The moving stage of a two-stage fork mast has an upright at each side. Inside it runs the fork carriage; on its outer face sit two rollers that run in the fixed mast. 400 a year. Heights are from the upright's foot, mm.

- Carriage rollers: 79.6 diameter, 29 wide, two per side, 335 apart, pressing fore and aft with 13.6 kN each.
- The carriage stands 410 high when down, climbs 878 within the upright, and needs some 20 spare under the head plate that closes the top.
- The fixed mast is 1,265 high. The upright itself rises 878 in it.
- Each outer roller sits on a stub with a 40 mm spigot. Below the foot there is 15 of free depth for a roller.

A rolled mast channel gives both roller tracks without machining, so I saw it to length: S355, 110 x 45 with 15 mm walls. Its flanges stand 80 apart, which leaves the 79.6 rollers 0.4 of play.

The length follows from the carriage: 410 + 878 + 22 = 1,310.

The outer rollers want to be as far apart as they can, since that lowers their load. The upper hole lies at 359; at full stroke that roller's centre is at 1,237, still 28 below the fixed mast's end. The lower one lies at 27, where the roller dips 12.8 into the free depth. Both are plain 40 mm holes through the web, drilled in a jig, for the welded stubs.

The carriage's couple is 13.6 kN x 335 = 4.6 kN m. On a section modulus of 67,500 mm³ that makes 68 MPa. The flange's root under a roller is worse, an estimated 210 MPa, and remains to be tested.

The part in build123d (millimetres):

```python
"""Inner upright."""

from collections import namedtuple
from build123d import *

PITCH = {3: 0.5, 4: 0.7, 5: 0.8, 6: 1.0, 8: 1.25, 10: 1.5, 12: 1.75, 16: 2.0}
CLEAR = {3: 3.4, 4: 4.5, 5: 5.5, 6: 6.6, 8: 9.0, 10: 11.0, 12: 13.5, 16: 17.5}
CHANNEL_W = 110
CHANNEL_H = 45
CHANNEL_T = 15
MAST_FOOT = 75
INNER_TOP = 1385
INNER_ROLLERS = (102, 434)
STUB_D = 40
Bore = namedtuple("Bore", "at along d depth kind pitch")  # kind: drill, ream, sink, tap (all through), pit (plain), pilot (reamed) or blind (tapped)


def level(z=0):
    return Plane.XY.offset(z)


def along(y=0):
    """Sketches in (x, z); extrudes toward -y."""
    return Plane.XZ.offset(-y)


def about_u(half):
    """An outline that is symmetric in its first coordinate."""
    return half + [(-p[0], *p[1:]) for p in reversed(half)]


def outline(plane, corners):
    """A sketch through corners (u, v) or (u, v, radius)."""
    if sum(a[0] * b[1] - a[1] * b[0] for a, b in zip(corners, corners[1:] + corners[:1])) < 0:
        corners = corners[::-1]
    with BuildSketch(plane) as sketch:
        Polygon(*[p[:2] for p in corners], align=None)
        for radius in sorted({p[2] for p in corners if len(p) > 2 and p[2] > 0}):
            spots = [Vector(p[:2]) for p in corners if len(p) > 2 and p[2] == radius]
            fillet([v for v in sketch.vertices() if any((Vector(v.X, v.Y) - s).length < 1e-6 for s in spots)], radius)
    return sketch.sketch


def bores(plane, points, d, depth, kind="drill", pitch=None):
    """Machined holes that enter at a plane, against its normal."""
    pitch = pitch or (PITCH[d] if kind in ("tap", "blind") else None)
    return [Bore(tuple(plane.from_local_coords((*p, 0))), tuple(-plane.z_dir), d, depth, kind, pitch) for p in points]


def sink_d(d):
    return round(2.24 * d, 2)  # ISO 10642


def drilled(holes):
    tools = []
    for hole in holes:
        at = Plane(hole.at, z_dir=hole.along)
        if hole.kind == "sink":
            cone = (sink_d(hole.d) - CLEAR[hole.d]) / 2
            tools += [Solid.make_cylinder(CLEAR[hole.d] / 2, hole.depth, at), Solid.make_cone(sink_d(hole.d) / 2, CLEAR[hole.d] / 2, cone, at)]
        else:
            tools.append(Solid.make_cylinder(hole.d / 2, hole.depth, at))
        if hole.kind == "pilot":  # it ends in the drill's point
            tools.append(Solid.make_cone(hole.d / 2 - 0.25, 0, 0.3 * (hole.d - 0.5), at.offset(hole.depth)))
        if hole.kind == "blind":
            tools.append(Solid.make_cylinder((hole.d - hole.pitch) / 2, hole.depth + 2 * hole.pitch, at))
    add(tools, mode=Mode.SUBTRACT)


def channel():
    """Mast channel, its back on y = 0; the rollers run between its flanges."""
    w, t = CHANNEL_W / 2, CHANNEL_T
    return outline(level(), about_u([(w, 0), (w, CHANNEL_H), (w - t, CHANNEL_H), (w - t, t)]))


INNER_UPRIGHT_HOLES = bores(along(), [(0, z - MAST_FOOT) for z in INNER_ROLLERS], STUB_D, CHANNEL_T)

with BuildPart() as upright:
    extrude(channel(), INNER_TOP - MAST_FOOT)
    drilled(INNER_UPRIGHT_HOLES)

result = upright.part
```
